Inside a robot's forearm, two shafts face each other on one axis with 483.5 mm between their ends, and this part carries the drive from one to the other. Each shaft ends in a 31-tooth, module 1 spline, 28 mm long and 33 mm over the tips, behind it a neck 12 mm long and then a seal journal that must stay clear; a 19 mm tube turns inside at another speed, and the forearm leaves at least 66 mm across. Both shafts are held lengthwise by their own bearings, the second is pushed in blind at assembly, and the duty is 21 N m at peak, both ways, at 2,100 rpm; we need 300 a year.

Strength asks for little: in a tube of 38.1 mm with a 4 mm wall, 21 N m makes about 3 MPa of shear and twists the free length by 1 mrad. The wall is there for the spline, whose grooves reach 33.4 mm and leave 2.35 mm outside them. The 30.1 mm bore clears the inner tube by 5.5 mm all round.

So I saw it from drawn 42CrMo4 tube and work only the ends. Each is broached 32.5 mm deep to slide over the shaft's own spline, so no flange or screw is needed where no hand can reach. A countersink of 33.6 mm, just wider than the spline's tips, lets the second shaft find its way in.

At 547.5 mm long, the tube reaches 4 mm past each spline and ends 8 mm short of the seal journals. Half a millimetre of float at each end takes up the forearm's length error, so the tube never presses on the shafts' bearings.

The part in CadQuery (millimetres):

```python
"""J5 tube."""

import math
import cadquery as cq

FOREARM_LENGTH = 990

PRESSURE_ANGLE = math.radians(20)


def spline_points(m, teeth):
    """The outline of the teeth. Their short involute flanks are drawn straight."""
    slope = math.tan(PRESSURE_ANGLE - math.pi / 2 / teeth)
    side = [(m * (teeth / 2 + rise), m * (math.pi / 4 - rise * slope)) for rise in (-1.25, 1.2)]
    tooth = [*((x, -y) for x, y in side), *side[::-1]]
    points = []
    for k in range(teeth):
        c, s = math.cos(2 * math.pi * k / teeth), math.sin(2 * math.pi * k / teeth)
        points += [(x * c - y * s, x * s + y * c) for x, y in tooth]
    return points


MODULE, TEETH = 1, 31
J5_INPUT_X = -111.5
J5_WRIST_X = 37
J5_INPUT_END, J5_WRIST_END = 183, 175
J5_TEETH = 28
TUBE_FLOAT = 0.5
TUBE_LAP = 4
J5_TUBE_X = J5_INPUT_X - J5_INPUT_END + J5_TEETH + TUBE_LAP

# A drive tube. Each end is countersunk and broached so deep that it slides over a shaft's spline, with float.
d, wall = 38.1, 4
end = J5_TUBE_X + FOREARM_LENGTH - J5_WRIST_X - J5_WRIST_END + J5_TEETH + TUBE_LAP
depth = J5_TEETH + TUBE_LAP + TUBE_FLOAT
tip = MODULE * (TEETH + 2)

r, bore, mouth = d / 2, d / 2 - wall, (tip + 0.6) / 2
result = (
    cq.Workplane("XZ")
    .polyline([(mouth, 0), (r, 0), (r, end), (mouth, end), (bore, end - mouth + bore), (bore, mouth - bore)])
    .close()
    .revolve(360, (0, 0, 0), (0, 1, 0))
)
for z in (0, end - depth):
    broach = cq.Workplane("XY", origin=(0, 0, z)).polyline(spline_points(MODULE, TEETH)).close().extrude(depth)
    result = result.cut(broach)
```
